- Joins a level antenna arm to an upright mast on a mobile robot.
- Datum: the mast's axis at the arm's height.
- Mast: 30 mm square tube, top 17 mm above the datum, with M5 cross holes at 0, 31 and 58 mm below it.
- Arm: 20 mm square tube that butts against the mast's side, with M5 cross holes 30 and 58 mm from the mast's axis.
- The front faces of both tubes are flush.
- Load: antenna and receiver, about 1 kg in all, and a knock of 50 N fore and aft on the antenna, 230 mm from the mast's axis.
- The receiver stands on top of the arm, from 29 mm from the mast's axis outward, and overhangs the arm's front face by 22 mm, so nothing may rise above the arm.
- One is needed a year.

Because both front faces are flush, a flat plate across them makes the joint. I cut an L from 6 mm 6061-T6 by laser, with five 5.5 mm holes for M5 screws.

The knock sets the thickness. The plate is weakest at the arm hole nearest the mast, where 14.5 mm of its 20 mm height is left: 50 N x 200 mm = 10 N m. At 6 mm the section modulus is 87 mm³ and the stress 115 MPa. At 3 mm it would be 22 mm³ and about 460 MPa, beyond what 6061-T6 yields at.

The legs are as wide as their tubes, 30 and 20 mm, so no edge stands proud and the top is level with the arm. They run 12 mm past the last arm hole and 14 mm past the lowest mast hole. The inner corner has a 10 mm radius, since the knock bends the plate there too. Outer corners are rounded by 3 mm.

The model, in CadQuery:

```python
"""Mast corner, seen from the front: x runs across, y up. The mast's axis at the arm's height is at (MAST_X, BOOM_Z); the face on the tubes is z = 0."""

import cadquery as cq

PLATE = 6
CLEAR = {3: 3.4, 4: 4.5, 5: 5.5, 6: 6.6, 8: 9, 12: 12.5}
MAST_X = 230
BOOM_Z = 1218
BOOM_BOLTS = (172, 200)
CORNER_Z = (1218, 1160, 1187)

CORNER_BOLTS = [(x, BOOM_Z) for x in BOOM_BOLTS] + [(MAST_X, z) for z in CORNER_Z]

left, right, top, bottom = BOOM_BOLTS[0] - 12, MAST_X + 15, BOOM_Z + 10, CORNER_Z[1] - 14
plate = (
    cq.Workplane("XY")
    .polyline([(left, top), (left, top - 20), (right - 30, top - 20), (right - 30, bottom), (right, bottom), (right, top)])
    .close()
    .extrude(PLATE)
    # outer corners
    .edges("|Z and (<X or >X or <Y)")
    .fillet(3)
    # inner corner
    .edges("|Z")
    .edges(cq.selectors.NearestToPointSelector((right - 30, top - 20, PLATE / 2)))
    .fillet(10)
    .faces(">Z")
    .workplane(origin=(0, 0, PLATE))
    .pushPoints(CORNER_BOLTS)
    .hole(CLEAR[5])
)

result = plate
```
